The dark aluminium beams of a robot gripper need bright marks at the places where fitters may later add small fixtures. Each mark should also guide a 5 mm drill at three points, 20 mm apart in a row across the beam. A beam is 80 mm wide, with a flat 60 mm wide in the middle of each face and a 10 mm bevel at 45° on either side of it, and the mark mustn't stand out past the beam's sides.

There are 56 on every gripper, so 56,000 a year. They carry no load, but they must stay on through fast moves and must not have corners that catch a sleeve or a hose. The beams are powder coated before the marks go on.

At 56,000 a year a press tool pays for itself, so each pad is pierced and blanked in one stroke from 3 mm sheet. The 5052-H32 alloy blanks cleanly and stays bright without paint.

It is an oval of 58 x 34 mm. Laid across the beam it stays 11 mm inside each side, and its outline has no corners. Its tips end 1 mm inside the flat, its whole back takes adhesive, and 6.5 mm of metal stays beyond the outer holes. An oval of 74 mm would still stay 3 mm inside each side, but its tips would reach 7 mm past the flat, over the bevels, and the gap under each tip would open to 7 mm, so a sleeve or one of the gripper's 6 mm hoses could catch there.

The three 5 mm holes are at 0 and ±20 mm, all over the flat, so the drill starts square. At 3 mm thick the pad guides the drill, and the holes are wider than the sheet is thick, which is easy on the punches.

The model, in CadQuery:

```python
"""Beam pad."""

import math
import cadquery as cq

PAD = (58, 34, 3)  # its tips end on the 60 mm flat of the beam, short of the bevels
PAD_HOLE = 5
PAD_SPOTS = [(-20, 0), (0, 0), (20, 0)]


def oval_outline(long, wide):
    """A four-centre oval."""
    a, b, tip = long / 2, wide / 2, wide * 0.3
    flank = ((a - tip) ** 2 + b * b - tip * tip) / (2 * (b - tip))
    angle = math.atan2(flank - b, a - tip)
    x, y = a - tip + tip * math.cos(angle), tip * math.sin(angle)
    return (
        cq.Workplane("XY")
        .moveTo(x, -y)
        .threePointArc((a, 0), (x, y))
        .threePointArc((0, b), (-x, y))
        .threePointArc((-a, 0), (-x, -y))
        .threePointArc((0, -b), (x, -y))
        .close()
    )


result = (
    oval_outline(*PAD[:2])
    .pushPoints(PAD_SPOTS)
    .circle(PAD_HOLE / 2)
    .extrude(PAD[2])
)
```
